Fitting a tip to a pipette cocks a spring. This part holds the spring until a button is pressed. Heights are from the nozzle's axis, lengths from the shoulder of the ejector's socket.
- The socket is 12.8 mm across behind the shoulder and 10.8 mm ahead of it. It pushes forward with 13.3 N. Released, it slides 4 mm forward through this part, which must catch it again by itself.
- A bracket's slot, 16.5 by 2.05 mm, guides the part up and down. Its front wall is 1.8 mm ahead of the shoulder. Greased faces have a friction of 0.1.
- A spring, 4.2 mm across, pushes up 2.8 mm behind the shoulder, 15.5 mm above the axis, with 1.3 N plus 0.47 N per mm. A peg inside it ends at 13.9 mm.
- The button has a socket of 7.14 by 4.9 mm, 2.2 mm deep, from 15.5 mm up. Its long sides run lengthwise, with their middle 1.8 mm behind the shoulder. Each has a groove for a bead, 0.15 mm deep and 16.2 mm up.
- Release takes at most 6 N; it survives 40 N.
- Volume: 20,000 a year.

The latch is a flat ring round the socket, 1.8 mm thick. Its spring lifts it until the ring's lower edge meets the 10.8 mm neck. There it overlaps the shoulder by 1 mm and holds it.

The button pushes the ring down. After 1 mm the shoulder is free. Over the peg the head's underside is 15.43 mm up, which allows 1.53 mm, so 0.53 mm is in hand. The opening has a radius of 6.6 mm and is 0.6 mm longer than round, so the 12.8 mm barrel passes. When the barrel is pushed back, the spring lifts the ring in front of the shoulder again.

Both faces rub: 2 × 0.1 × 13.3 = 2.66 N. With 1.77 N from the spring, release takes 4.4 N. At twice the friction it would take 7.1 N and miss the limit, so the grease matters.

The head lies directly over the peg, which keeps a 40 N push out of the thin ring. It is 7.2 by 5 mm, a light press in the button, with beads 0.1 mm high.

Moulded acetal slides well and gives the ring its shape in one step.

The part in CadQuery (millimetres):

```python
"""Latch. x is the height above the nozzle's axis; z runs forward, with the socket's shoulder at z = -24.2."""

import cadquery as cq

SIDES = (1, -1)
LATCH_S, LATCH_T, LATCH_W, LATCH_HEAD = -24.2, 1.8, 16.2, 15.5
BARREL_D = 12.8
NECK_D = 10.8

bore = BARREL_D / 2 + 0.2
centre = bore - NECK_D / 2
mid = centre + 0.6
back = mid - 9.2

latch = (
    cq.Workplane("XY", origin=(0, 0, LATCH_S))
    .moveTo(mid, LATCH_W / 2)
    .lineTo(back + 2, LATCH_W / 2)
    .lineTo(back, LATCH_W / 2 - 2)
    .lineTo(back, -LATCH_W / 2 + 2)
    .lineTo(back + 2, -LATCH_W / 2)
    .lineTo(mid, -LATCH_W / 2)
    .threePointArc((mid + LATCH_W / 2, 0), (mid, LATCH_W / 2))
    .close()
    .extrude(LATCH_T)
)
arm = cq.Workplane("XY", origin=(mid, 0, LATCH_S)).box(
    LATCH_HEAD - centre, 4, LATCH_T, centered=(False, True, False)
)
slot = (
    cq.Workplane("XY", origin=(centre + 0.3, 0, LATCH_S - 1))
    .slot2D(0.6 + 2 * bore, 2 * bore)
    .extrude(LATCH_T + 2)
)
latch = latch.union(arm).cut(slot)

# head, over the spring
head = (
    cq.Workplane("YX", origin=(LATCH_HEAD + 0.95, 0, LATCH_S + LATCH_T))
    .rect(5, 2.1)
    .extrude(7.2, taper=0.6)
)
# beads for the button
beads = (
    cq.Workplane("YX", origin=(LATCH_HEAD + 0.7, 0, LATCH_S + LATCH_T))
    .pushPoints([(s * 2.1, 0) for s in SIDES])
    .circle(0.5)
    .extrude(7, taper=0.6)
)

result = latch.union(head).union(beads)
```
